- The front half of a toy tiger's left ear. The ear must glow from a lamp at its root, and it fastens to the helmet through this half.
- Datum: helmet centre; u outward, z up. The ear's joint plane stands 14 mm behind the centre.
- Helmet: an ellipsoid, 45.3 mm radius seen from the side, 41.5 mm half width. It offers a slot from z 24.4 to 31.6, reaching 3.3 mm forward of the joint plane, with its inner edge at u = 20.5.
- Back half: a 2.3 × 6 tapping screw from behind at (36.3, 38), head seated 4.5 mm behind the plane; a 4.8 mm nest there, open up to 3 mm behind the plane. Three 1.5 mm holes, 1.8 deep, at (39, 49), (24.5, 42), (41, 24).
- A child may lift the toy by this ear: 20 N.
- Pushed in by hand, without tools or glue. 200,000 a year.

Light and a snap joint in one piece point to clear PC: it passes the lamp's glow and bends without cracking. It is injection moulded as a hollow shell with 1.3 mm walls.

Two prongs, each 3.2 × 1.2 mm, enter the helmet's slot and spring apart behind its inner edge. Each barb overlaps that edge by 0.5 mm. The shorter one has about 7 mm free to bend, so the strain on entry is 1.5 × 1.2 × 0.5/7² = 1.8%. A 20 N pull puts 20/(2 × 0.5 × 3.2) = 6 MPa on the barbs, whose holding faces are square, so a straight pull does not cam them out; a lift that levers on one prong is still to be tested.

The screw boss is 4.6 mm across and reaches 3 mm past the joint plane into its nest, which gives the screw 4.5 mm of grip, point included, in a shallow ear. Three 1.4 mm pins, 1.5 mm long, line up the rims. The root is trimmed to the helmet's curve with a 0.1 mm gap.

The model, in build123d:

```python
"""Ear front left. The origin lies in the joint plane (y = 0), 14 mm behind the helmet's centre; u runs toward -x, forward is +y and z is up.
The right ear's half is drawn first, toward -y, then mirrored to the front and to the left."""

import math
from bisect import bisect
from functools import cache
from itertools import accumulate
from build123d import *

def sin(degrees):
    return math.sin(math.radians(degrees))


def cos(degrees):
    return math.cos(math.radians(degrees))


def tan(degrees):
    return math.tan(math.radians(degrees))


THIN_WALL = 1.3
DRAFT, BORE_DRAFT, SKIN_DRAFT = 0.7, 0.55, 1.5
PILOT_D = 1.8
BOSS_D = 4.6
HELMET_R = 45.3
HELMET_HALF = 41.5
HELMET_POLE = 25
EAR_X = 14
EAR_TIP = 4.6
EAR_FRONT = 5.3
EAR_SCREW = (36.3, 38)
EAR = [(32.3, 51.3, 45.3, 45.3, 0.6, 2.3, 2.3, 0.5), (25.5, 47.4, 47.2, 37, 0.87, 2.3, 2.3, 0.5), (19.5, 42.6, 45.7, 28, 1, 2.3, 2.3, 0.5), (14.5, 37.5, 42, 18.5, 1, 2.3, 2.3, 0.5), (11, 31, 34.5, 9.3, 0.95, 2.3, 2.3, 0.5)]
EAR_JOINT = 3
EAR_PINS = [(39, 49), (24.5, 42), (41, 24)]
EAR_PRONGS, PRONG, EAR_SOCKET, BARB = (24.5, 31.5), (3.2, 1.2), 20.5, 0.5


def profile(points, y=0.0):
    """A face in the side plane through (x, z) or (x, z, corner radius)."""
    spots = [Vector(p[0], y, p[1]) for p in points]
    face = Face(Wire.make_polygon(spots))
    for spot, p in zip(spots, points):
        if len(p) > 2:
            face = face.fillet_2d(p[2], [face.vertices().sort_by_distance(spot)[0]])
    return face


def inset(points, by):
    """An anticlockwise outline moved inward, with its corner radii."""
    out = []
    for a, p, b in zip(points[-1:] + points[:-1], points, points[1:] + points[:1]):
        u, v = Vector(p[0] - a[0], p[1] - a[1]).normalized(), Vector(b[0] - p[0], b[1] - p[1]).normalized()
        step = (u + v) * (by / (1 + u.dot(v)))
        out.append((p[0] - step.Y, p[1] + step.X, *(max(r - math.copysign(1, u.cross(v).Z) * by, 0.3) for r in p[2:])))
    return out


def prism(points, near, far, draft=DRAFT):
    """An anticlockwise side outline drawn toward -y from depth near to depth far; it narrows by the draft."""
    first = profile(points, -near)
    if not draft:
        return Solid.extrude(first, (0, near - far, 0))
    last = profile(inset(points, abs(far - near) * tan(draft)), -far)
    return Solid.make_loft([first.outer_wire(), last.outer_wire()], ruled=True)


def oblong(x0, x1, z0, z1, *radius):
    return [(x0, z0, *radius), (x1, z0, *radius), (x1, z1, *radius), (x0, z1, *radius)]


def block(x0, x1, y0, y1, z0, z1):
    return Solid.make_box(x1 - x0, y1 - y0, z1 - z0, Plane((x0, y0, z0)))


def peg(at, d, near, far, draft=DRAFT):
    """A round post or hole at (x, z) from depth near, where it is d across, to depth far; it narrows by the draft."""
    plane, length = Plane((at[0], -near, at[1]), x_dir=(1, 0, 0), z_dir=(0, near - far, 0)), abs(far - near)
    return Solid.make_cone(d / 2, d / 2 - length * tan(draft), length, plane) if draft else Solid.make_cylinder(d / 2, length, plane)


def arch(row, below):
    """One section of a pillow: a superellipse over the line from (x0, z0) to (x1, z1)."""
    x0, z0, x1, z1, high, full0, full1, crest = row
    a, b, up = Vector(x0, below, z0), Vector(x1, below, z1), Vector(0, -high - below, 0)
    top, lean = a + (b - a) * crest, (b - a).normalized() * (up.length * tan(SKIN_DRAFT))
    fine = []
    for k in range(401):
        end, inward, full = (a, lean, full0) if k <= 200 else (b, -lean, full1)
        rise, run = (abs(f(k * 0.45)) ** (2 / full) for f in (sin, cos))
        fine.append(top + (end + inward * rise - top) * run + up * rise)
    fine[0], fine[-1] = a, b
    run = [0, *accumulate((q - p).length for p, q in zip(fine, fine[1:]))]
    spots = [(bisect(run, s := run[-1] * k / 14) - 1, s) for k in range(1, 14)]
    points = [a, *(fine[i] + (fine[i + 1] - fine[i]) * ((s - run[i]) / (run[i + 1] - run[i])) for i, s in spots), b]
    ways = [(lean + up * way).normalized() * (run[-1] / 14) for way in (1, -1)]
    return Wire([Edge.make_spline(points, ways, parameters=list(range(15)), scale=False), Edge.make_line(b, a)])


def even(rows, count):
    """Rows at even steps, on curves that pass through the given ones and never overshoot them."""
    steps = [math.hypot((math.dist(a[:2], b[:2]) + math.dist(a[2:4], b[2:4])) / 2, (b[4] - a[4]) / 2) for a, b in zip(rows, rows[1:])]
    rates = [[(v - u) / h for u, v in zip(a, b)] for a, b, h in zip(rows, rows[1:], steps)]
    slopes = [rates[0], *([2 * p * q / (p + q) if p * q > 0 else 0 for p, q in zip(a, b)] for a, b in zip(rates, rates[1:])), rates[-1]]
    out = []
    for i in range(count):
        s, k = i * sum(steps) / (count - 1), 0
        while k < len(steps) - 1 and s > steps[k]:
            s, k = s - steps[k], k + 1
        t, h = s / steps[k], steps[k]
        out.append([(1 + 2 * t) * (1 - t) ** 2 * a + t * (1 - t) ** 2 * h * p + t * t * (3 - 2 * t) * b + t * t * (t - 1) * h * q for a, b, p, q in zip(rows[k], rows[k + 1], slopes[k], slopes[k + 1])])
    return out


def pillow(rows, dome, grow=0.0, count=26, reach=90):
    """Half a sculpted body, rising toward -y from the side plane. Each row is a section: its two ends (x, z, x, z), its height,
    the fullness of each flank and the place of its crest. A dome of that depth closes it before the first row, turning through reach; grow moves the skin outward."""
    grown = []
    for k, row in enumerate(rows):
        before, after = rows[max(k - 1, 0)], rows[min(k + 1, len(rows) - 1)]
        ends = []
        for i in (0, 2):
            way = sum((Vector(q[i] - p[i], q[i + 1] - p[i + 1]).normalized() for p, q in ((before, row), (row, after)) if p is not q), Vector()).normalized()
            out = Vector(row[i] - row[2 - i], row[i + 1] - row[3 - i]).normalized()
            normal = Vector(-way.Y, way.X) * math.copysign(1, way.X * out.Y - way.Y * out.X)
            step = out * (grow / out.dot(normal)) if k in (0, len(rows) - 1) else normal * grow
            ends += [row[i] + step.X, row[i + 1] + step.Y]
        grown.append((*ends, row[4] + grow, *row[5:]))
    x0, z0, x1, z1, high, full0, full1, crest = grown[0]
    a, b = Vector(x0, z0), Vector(x1, z1)
    middle, out = a + (b - a) * crest, Vector(z0 - z1, x1 - x0).normalized()
    out *= math.copysign(dome + grow, out.dot(Vector(x0 - grown[1][0], z0 - grown[1][1])))
    full, cap = min(full0, full1), []
    for turn in (reach * max(k, 0.35) / 10 for k in range(10)):
        wide, ahead = sin(turn) / sin(reach), (cos(turn) - cos(reach)) / (1 - cos(reach))
        p, q = (middle + (e - middle) * wide + out * ahead for e in (a, b))
        cap.append((p.X, p.Y, q.X, q.Y, high * ((1 - cos(turn) ** full) / (1 - cos(reach) ** full)) ** (1 / full), *(2 + (f - 2) * wide**2 for f in (full0, full1)), crest))
    return Solid.make_loft([arch(row, 0.4) for row in even(cap + grown, count)])


def ball(radius, at=(0, 0, 0), pole=(1, 0, 0), seam=(0, 0, 1)):
    return Plane(at, x_dir=seam, z_dir=pole).location * Solid.make_sphere(radius)


def spheroid(radius, half, turn=HELMET_POLE):
    """A ball flattened along y; its poles are turned to where the helmet is open."""
    squash = Matrix([[1, 0, 0, 0], [0, half / radius, 0, 0], [0, 0, 1, 0]])
    return ball(radius, pole=(cos(turn), sin(turn), 0), seam=(-sin(turn), cos(turn), 0)).transform_geometry(squash)


def depth_of(shape, at):
    """How far a half body reaches from the seam at (x, z)."""
    return max(-point.Y for point, _ in shape.find_intersection_points(Axis((at[0], 0, at[1]), (0, -1, 0))))


def near_side():
    return block(-150, 150, -100, 0, -150, 150)


def flipped(shape, plane=Plane.XZ):
    return shape.mirror(plane)


def on_helmet(x, z):
    return Vector(x, -HELMET_HALF * math.sqrt(max(1 - (x * x + z * z) / HELMET_R**2, 0)), z)


EAR_PLACE = Pos(EAR_X, 0, 0) * Rot(0, 0, 90)


@cache
def ear_form(height, grow=0.0):
    return pillow([(*row[:4], row[4] * height, *row[5:]) for row in EAR], EAR_TIP, grow, 22, 55)


def helmet_under_ear():
    return EAR_PLACE.inverse() * spheroid(HELMET_R + 0.1, HELMET_HALF + 0.1)


@cache
def make_ear_front_right():
    room = ear_form(EAR_FRONT, -THIN_WALL)
    pilot = peg(EAR_SCREW, PILOT_D, -4, depth_of(room, EAR_SCREW) - 0.2, BORE_DRAFT)
    with BuildPart() as half:
        add(ear_form(EAR_FRONT) & near_side())
        add(room - [peg(EAR_SCREW, BOSS_D, -EAR_JOINT, 9, -DRAFT), *(peg(at, 3, 0, 9, -DRAFT) for at in EAR_PINS)], mode=Mode.SUBTRACT)
        add([peg(EAR_SCREW, BOSS_D, -EAR_JOINT, 0.5, -DRAFT), *(peg(at, 1.4, 0.5, -1.5) for at in EAR_PINS)])
        add(pilot, mode=Mode.SUBTRACT)
        add(flipped(helmet_under_ear()), mode=Mode.SUBTRACT)
        for z, way in zip(EAR_PRONGS, (-1, 1)):  # two barbed prongs snap into the helmet
            tip, catch, inner = EAR_SOCKET - 2.8, EAR_SOCKET - 0.1, z - way * PRONG[1]
            root = -on_helmet(EAR_X - EAR_FRONT, min(z, inner)).Y + 3.5
            prong = [(tip, inner), (root, inner), (root, z), (catch, z), (catch, z + way * (BARB + 0.1)), (catch - 0.5, z + way * (BARB + 0.1)), (tip, z - way * 0.3)][::way]
            add(prism(prong, 0, PRONG[0], 0))
            add((prism(oblong(tip, root, *sorted((z, inner))), 1, 9, 0) & ear_form(EAR_FRONT, -THIN_WALL / 2)) - flipped(helmet_under_ear()))
        mirror(about=Plane.XZ, mode=Mode.REPLACE)
    return half.part


shape = make_ear_front_right()
plane = Plane.YZ

result = shape.mirror(plane)
```
